This block hangs under the edge of a robot carriage and holds three bought rollers against a rail, one above, one below and one on its outer side; 180 are needed a year. From the carriage's underside and outer edge, the rail's top is 100 mm down and its bottom 150, its faces lie 54 and 84 mm in, and the side roller must run 107.5 mm down; the bed's side stands behind the rail, 90 mm in, and rises to 63 mm under the carriage; the upper roller is 80 × 35 mm on a 30 mm stud 63 long, and the two others are 52 × 24 mm on 20 mm studs with eccentric 24 mm collars for setting play. The upper roller carries up to 13 kN and the lower one 6 kN, the block may be 170 mm long and must stay within the carriage's edge, and rollers must be replaceable in a dusty hall.

The block is a 50 mm thick plate outside the rail with a foot reaching 100 mm in under the carriage. The upper roller's middle lies about 68 mm in, below that foot, so its 13 kN goes straight up into the carriage and does not pry on the screws.

A leg 56 mm wide runs down to the lower roller. Through its stud bore, 6 kN gives about 26 MPa, bending included.

Nuts for both level studs sit in pockets open to the outside, where a spanner reaches them. The side roller's upright stud passes through 24 mm of steel into a notch that is open at the end, with room for its nut. Plain 24 mm bores let the collars turn to set the play.

Three M12 screws hold the block and two 10 mm pins place it, so a block returns to the same spot. At 180 a year, milling from sawn S355 needs no pattern.

To change the upper or lower roller, the block comes off the track. Their studs need 63 and 41 mm to come out, but the bed's side leaves 4 mm behind the upper roller and at most 15 behind the lower; and the block cannot drop the 15 mm or so off its pins while the upper roller stands on the rail. So the foot has three M12 threads, 18 mm long, for screws from above through the carriage, and the pins pull out upward through it. Screws from below would leave a key only 33 mm between their heads and the top of the bed's side. With the carriage jacked to unload the rollers and the collars turned slack, the block then slides off sideways.

This needs holes in the carriage's 45 mm plate, which are asked of its designer. For each block they are three of 13.5 mm, counterbored 20 mm wide and 13 deep from above for M12 × 50 screws, and two for the pins, reamed to 10 mm over the lowest 17 mm and drilled 11 mm from there to the top. The pins need an M6 thread in their upper end to be pulled by.

The part in CadQuery (millimetres):

```python
"""Roller block left. z runs up from the hall's floor, with the carriage's underside at 340; y runs inward from the carriage's outer edge, x along the rail."""

import cadquery as cq

BED_HALF = 395
RAIL_H = 50
RAIL_T = 30
RAIL_Z = 215
RAIL_SEAT_T = 6
RAIL_Y = BED_HALF + RAIL_SEAT_T
DECK_W = 970
DECK_T = 45
DECK_Z = 385
UNDER_DECK = DECK_Z - DECK_T
BLOCK_L, BLOCK_T, BLOCK_FLANGE, BLOCK_FLANGE_T = 148, 50, 100, 18
LOAD_ROLLER, GUIDE_ROLLER = (80, 35, 30, 63, 32), (52, 24, 20, 41, 21)  # NUKR 80 and NUKRE 52: diameter, width, stud, its length, that of its thread
COLLAR = (24, 18)
LOAD_X, LIFT_X, GUIDE_X = -18, -28, 50
LOAD_GRIP, GUIDE_GRIP, NUT_ROOM = 34, 24, (30, 34)  # block under each nut; the notch for the side roller's nut: depth behind the stud, height
SIDE_TRACK_Z = RAIL_Z + 17.5  # middle of the unbroken land between the rail's counterbores and its upper edge
BLOCK_STEP_Z = SIDE_TRACK_Z + GUIDE_ROLLER[1] / 2 + 1
LEAD_IN = 0.8  # chamfer at the mouth of a bore

BLOCK_OUTLINE = [(-BLOCK_L / 2, UNDER_DECK), (-BLOCK_L / 2, 245), (-56, 200), (-56, 135), (0, 135), (0, BLOCK_STEP_Z), (BLOCK_L / 2, BLOCK_STEP_Z), (BLOCK_L / 2, UNDER_DECK)]
BLOCK_SCREWS, BLOCK_DOWELS = [(-62, 75), (32, 75), (62, 75)], [(-58, 25), (58, 25)]
DOWEL_D, DOWEL_DEPTH = 10, 17
GUIDE_Y = DECK_W / 2 - RAIL_Y - RAIL_T - GUIDE_ROLLER[0] / 2

block = cq.Workplane("XZ").polyline(BLOCK_OUTLINE).close().extrude(-BLOCK_T)
block = block.faces("<Z").edges("|Y").fillet(8)
block = block.edges("|Y").edges(cq.selectors.NearestToPointSelector((-56, BLOCK_T / 2, 200))).fillet(20)
block = block.edges("|Y").edges(cq.selectors.NearestToPointSelector((0, BLOCK_T / 2, BLOCK_STEP_Z))).fillet(11)

notch = (
    cq.Workplane("XZ")
    .center(GUIDE_X + NUT_ROOM[0] / 2, BLOCK_STEP_Z + GUIDE_GRIP + NUT_ROOM[1] / 2)
    .rect(3 * NUT_ROOM[0], NUT_ROOM[1])
    .extrude(-BLOCK_T)
    .edges("|Y")
    .fillet(11)
)
flange = (
    cq.Workplane("XY")
    .box(BLOCK_L, BLOCK_FLANGE - BLOCK_T, BLOCK_FLANGE_T, centered=(True, False, False))
    .translate((0, BLOCK_T, UNDER_DECK - BLOCK_FLANGE_T))
)
block = block.cut(notch).union(flange)

# The studs of the roller that carries and of the one that holds down, with room for their nuts.
block = (
    block.copyWorkplane(cq.Workplane("XZ"))
    .pushPoints([(LOAD_X, RAIL_Z + (RAIL_H + LOAD_ROLLER[0]) / 2)])
    .cboreHole(LOAD_ROLLER[2], 62, BLOCK_T - LOAD_GRIP)
)
block = (
    block.copyWorkplane(cq.Workplane("XZ"))
    .pushPoints([(LIFT_X, RAIL_Z - (RAIL_H + GUIDE_ROLLER[0]) / 2)])
    .cboreHole(COLLAR[0], 46, BLOCK_T - GUIDE_GRIP)
)
block = block.faces("<Y").edges("%CIRCLE").filter(lambda e: e.radius() > 22).chamfer(LEAD_IN)

# screws: they come from above, through the carriage
block = (
    block.copyWorkplane(cq.Workplane("XY", origin=(0, 0, UNDER_DECK)))
    .pushPoints(BLOCK_SCREWS)
    .hole(12, BLOCK_FLANGE_T + 1)
)

# dowels
dowel = (
    cq.Workplane("XZ")
    .polyline([(0, 1), (DOWEL_D / 2, 1), (DOWEL_D / 2, -DOWEL_DEPTH), (0, -DOWEL_DEPTH - 0.3 * (DOWEL_D - 0.3))])
    .close()
    .revolve(360, (0, 0), (0, 1))
)
for x, y in BLOCK_DOWELS:
    block = block.cut(dowel.translate((x, y, UNDER_DECK)))

# guide
guide = cq.Workplane("XY", origin=(GUIDE_X, GUIDE_Y, BLOCK_STEP_Z - 1)).circle(COLLAR[0] / 2).extrude(GUIDE_GRIP + 2)
result = block.cut(guide)
```
